Between the battery bay and the electronics of a toy quadcopter lies a platform, 200,000 a year, that must also keep several loose pieces in place. From the craft's centre, with y to the nose and heights from its underside, it sits on four bosses at (±17.6, ±9) with 1.4 x 4 mm screws, and carries a 38 mm square board, 1 mm thick, at height 4.5 on holes 32 mm apart. Header pins stick out beneath the board, at x up to ±10.9 and from ±15.6 outward, none beyond y ±16.2. It holds down a 3.7 x 8.6 mm switch at x 21.5, whose legs rise through it at y 0 and ±2.5, and the door's 2.8 mm trunnions, 9.8 mm down at y 28.5 and x ±9.8 to ±12.6. At y -28.5, x ±8.2, it stops the shut door, 9.8 mm down, against a 10 N push. Between these two places the door's latch, up to 12 mm wide, rises to height 2.5 behind y -24.5. Two 1.3 mm battery leads pass up at y -20.6, 2.4 mm apart, and get pulled whenever the cell is changed. A foam pad, 22 x 6 mm, is stuck under the platform's middle and keeps the cell still.

A plate 0.92 mm thick in ABS does all of this in one moulding, drawn straight.

- **Board.** Four 3.2 mm posts take its screws.
- **Door.** Front posts reach to 0.1 mm above the trunnions and close their seats. Rear posts stop the shut door.
- **Ribs.** The 10 N push puts 5 N on each rear post, 19.5 mm behind the nearest screws. A bare plate would bend, so ribs 1.2 mm wide and 2.6 mm high run from post to post, tied across at the rear. With the plate beside it, each has a section modulus of about 3.6 mm³ at the screws, so 5 x 19.5 / 3.6 = 27 MPa, below the roughly 40 MPa at which ABS yields.
- **Leads.** Two keyholes, 0.2 mm narrower than the leads, grip them, so a pull stops here and not at the solder.
- **Switch.** A fork open to the edge lets the switch go in with its wires already attached.
- **Windows.** Two openings of 19 x 13 mm save about half a gram and leave a 6 mm bar between them for the foam pad.

The part in build123d (millimetres):

```python
"""Platform. The ceiling of the battery bay: it carries the board, and traps the switch and the door's trunnions. z = 0 at its underside."""

import math
from build123d import *

WALL = 0.92
DRAFT = 0.6
CORNER_R = 0.45
SNUG = 0.1
SCREW_SHORT = 4
PILOT_D = 1.1
CLEAR_D = 1.6
BOSS_D = 3.2
BAY_FLOOR = -17.1
HINGE_Y = 28.5
HINGE_Z = BAY_FLOOR
TRUNNION_D = 2.8
DOOR_POSTS_X, DOOR_POST = (11.3, 8.2), (2, 1.4)  # front and rear
PLATFORM_Z, PLATFORM_SCREW, PLATFORM_WINDOW, WINDOW_PITCH = -7.3, (17.6, 9), (19, 13), 19
RAIL_X, RAIL_Y, RAIL_W, RAIL_H, RAIL_FLANGE = 12.7, 17.5, 1.2, 2.6, 2.8  # the platform's ribs pass between the board's posts and the headers' pins
BOARD_T = 1
BOARD_Z = -2.8
BOARD_HOLES = 32
LEAD_D, LEAD_CLIP, LEAD_PITCH, LEAD_GRIP = 1.3, (0, -20.6), 2.4, 0.2  # grip: the keyholes are so much narrower than the leads
SWITCH_X = 21.5
SWITCH_SIZE = (3.7, 8.6, 3.7)


def corners(x, y):
    return (x, y), (-x, y), (-x, -y), (x, -y)


def peg(d, start, end, draft=DRAFT):
    """A boss or core pin along z: d across at start, growing toward end by its draft."""
    return Solid.make_cone(d / 2, d / 2 + abs(end - start) * math.tan(math.radians(draft)), abs(end - start), Plane((0, 0, start), z_dir=(0, 0, end - start)))


def rib(length, width, start, end, draft=DRAFT):
    """A rib along z: length by width at start, growing toward end by its draft."""
    grow = 2 * abs(end - start) * math.tan(math.radians(draft))
    return Solid.make_loft([Wire.make_rect(length + g, width + g, Plane((0, 0, z))) for g, z in ((0, start), (grow, end))], ruled=True)


def pilot(mouth, floor, d=PILOT_D):
    """The cored hole of a thread-forming screw, d across halfway down, with its lead-in."""
    way, narrow = math.copysign(1, floor - mouth), d - abs(floor - mouth) * math.tan(math.radians(DRAFT))
    return peg(narrow, floor, mouth - way) + peg(d - 0.1, mouth + 0.3 * way, mouth - 0.05 * way, 45)


def rib_plan(wide):
    """The plan of two ribs from door post to door post, tied across at the rear. They take a push on the door to the platform's screws."""
    line = ((DOOR_POSTS_X[0], HINGE_Y), (RAIL_X, RAIL_Y), (RAIL_X, -RAIL_Y), (DOOR_POSTS_X[1], -HINGE_Y))
    with BuildSketch() as plan:
        Polygon(*((x - wide / 2, y) for x, y in line), *((x + wide / 2, y) for x, y in line[::-1]), align=None)
        mirror(about=Plane.YZ)
        with Locations((0, -RAIL_Y)):
            Rectangle(2 * RAIL_X, wide)
        fillet(plan.vertices(), 0.5)
    return plan.sketch


post = BOARD_Z - PLATFORM_Z
with BuildPart() as platform:
    with BuildSketch():
        add(rib_plan(RAIL_FLANGE))
        RectangleRounded(BOARD_HOLES + 5, BOARD_HOLES + 5, 2.5)
        with Locations(corners(*PLATFORM_SCREW)):
            Circle(2.2)
        with Locations((SWITCH_X - 1.5, 0)):
            RectangleRounded(SWITCH_SIZE[0] + 4.6, SWITCH_SIZE[1] + 2, 1)
        for x, y in zip(DOOR_POSTS_X, (HINGE_Y, -HINGE_Y)):
            with Locations((x, y / 2), (-x, y / 2)):
                RectangleRounded(DOOR_POST[0] + 0.8, HINGE_Y + DOOR_POST[1] + 1, 0.5)
        with Locations(LEAD_CLIP):  # two keyholes hold the battery leads, so that a pull does not reach their solder
            Rectangle(2 * RAIL_X - RAIL_FLANGE, 4.4)
            with GridLocations(LEAD_PITCH, 0, 2, 1):
                Circle((LEAD_D - LEAD_GRIP) / 2, mode=Mode.SUBTRACT)
                Rectangle(LEAD_D - 2 * LEAD_GRIP, 3, align=(Align.CENTER, Align.MAX), mode=Mode.SUBTRACT)
        with Locations((SWITCH_X - 0.9, 0)):  # a fork, open to the edge, lets the switch come with its lead and plug
            RectangleRounded(6, 6.2, 0.5, align=(Align.MIN, Align.CENTER), mode=Mode.SUBTRACT)
        with GridLocations(0, WINDOW_PITCH, 1, 2):
            RectangleRounded(*PLATFORM_WINDOW, 2, mode=Mode.SUBTRACT)
        with Locations(corners(*PLATFORM_SCREW)):
            Circle(CLEAR_D / 2, mode=Mode.SUBTRACT)
    extrude(amount=WALL)
    extrude(Pos(0, 0, WALL) * rib_plan(RAIL_W), amount=RAIL_H, taper=DRAFT)
    fillet(platform.edges().filter_by_position(Axis.Z, WALL, WALL).filter_by(lambda edge: edge.is_interior), CORNER_R)
    with Locations(corners(BOARD_HOLES / 2, BOARD_HOLES / 2)):
        add(peg(BOSS_D, post, WALL / 2))
        add(pilot(post, post + BOARD_T - SCREW_SHORT - 0.6), mode=Mode.SUBTRACT)
    for x, y, end in zip(DOOR_POSTS_X, (HINGE_Y, -HINGE_Y), (HINGE_Z + TRUNNION_D / 2, BAY_FLOOR)):  # the front posts close the cradles; the door shuts against the rear ones
        with Locations((x, y), (-x, y)):
            add(rib(*DOOR_POST, end + SNUG - PLATFORM_Z, WALL / 2))

result = platform.part
```
